The wires in each slot of a 200 V motor stator must be kept from escaping through the slot's mouth and from touching bare iron there. Measured from the motor's axis, the bore is at 53.1 mm and the 2.6 mm wide mouth ends at 54.1 mm. The slot then opens to 5.0 mm width at 55 mm and widens at 5° a side. A 0.25 mm liner covers its flanks from 55.05 mm outward, with 0.03 mm of play. The iron is 216 mm long and the liner stands out 3 mm at each end. The piece is pushed in endwise after winding, before the stator is varnished; 432,000 a year.

Closing the mouth and overlapping the liner can be done by one thin arch. Its back bears under the slot's lips, and its two legs run down inside the liner to 58.2 mm from the axis. That laps the liner by about 3 mm, so the only path left from wire to iron is the thin gap between leg and liner, more than 3 mm long and far too narrow for a wire.

The section is constant, so PET laminate is formed in long arches and sawn to 222 mm, the liner's length. A wall of 0.35 mm takes little room from the copper. The legs have 0.02 mm clearance to the liner on each side, which lets the piece slide in. The crown rises about 0.3 mm into the open mouth but stays 0.7 mm short of the bore, clear of the rotor.

The model, in CadQuery:

```python
"""Slot wedge."""

import math
import cadquery as cq

sheet, blocks, block_sheets = 0.5, 6, 74
stack_sheets, register_sheets = blocks * block_sheets, 6
stack_front = 42
stack_rear = stack_front + stack_sheets * sheet
iron_front, iron_rear = stack_front + register_sheets * sheet, stack_rear - register_sheets * sheet
slots = 36
tooth_w = 4.6
slot_flare = 180 / slots
liner_t = 0.25
liner_gap = 0.03
liner_out = 3
liner_length = iron_rear - iron_front + 2 * liner_out
wedge_t, wedge_inset, wedge_centre, wedge_end = 0.35, liner_gap + liner_t + 0.02, 56.05, 58.2  # its legs lap the liner by 3


def polar(r, angle):
    return r * math.cos(math.radians(angle)), r * math.sin(math.radians(angle))


def lean(height, angle):
    return height * math.tan(math.radians(angle))


def slot_half(u, inset=0):
    """Half the width of a slot at u from the axis; the teeth have parallel flanks."""
    return lean(u, slot_flare) - (tooth_w / 2 + inset) / math.cos(math.radians(slot_flare))


def arch_r(inset):
    return slot_half(wedge_centre, inset) * math.cos(math.radians(slot_flare))


def arch_section(inset):
    """An arch that bears under the lips of a slot, with legs along its flanks."""
    du, dv = polar(arch_r(inset), 90 + slot_flare)
    end_half = slot_half(wedge_end, inset)
    return (
        cq.Workplane("XY")
        .moveTo(wedge_centre + du, -dv)
        .lineTo(wedge_end, -end_half)
        .lineTo(wedge_end, end_half)
        .lineTo(wedge_centre + du, dv)
        .threePointArc((wedge_centre - arch_r(inset), 0), (wedge_centre + du, -dv))
        .close()
    )


outside, inside = arch_section(wedge_inset), arch_section(wedge_inset + wedge_t)
result = outside.extrude(liner_length).cut(inside.extrude(liner_length))
```
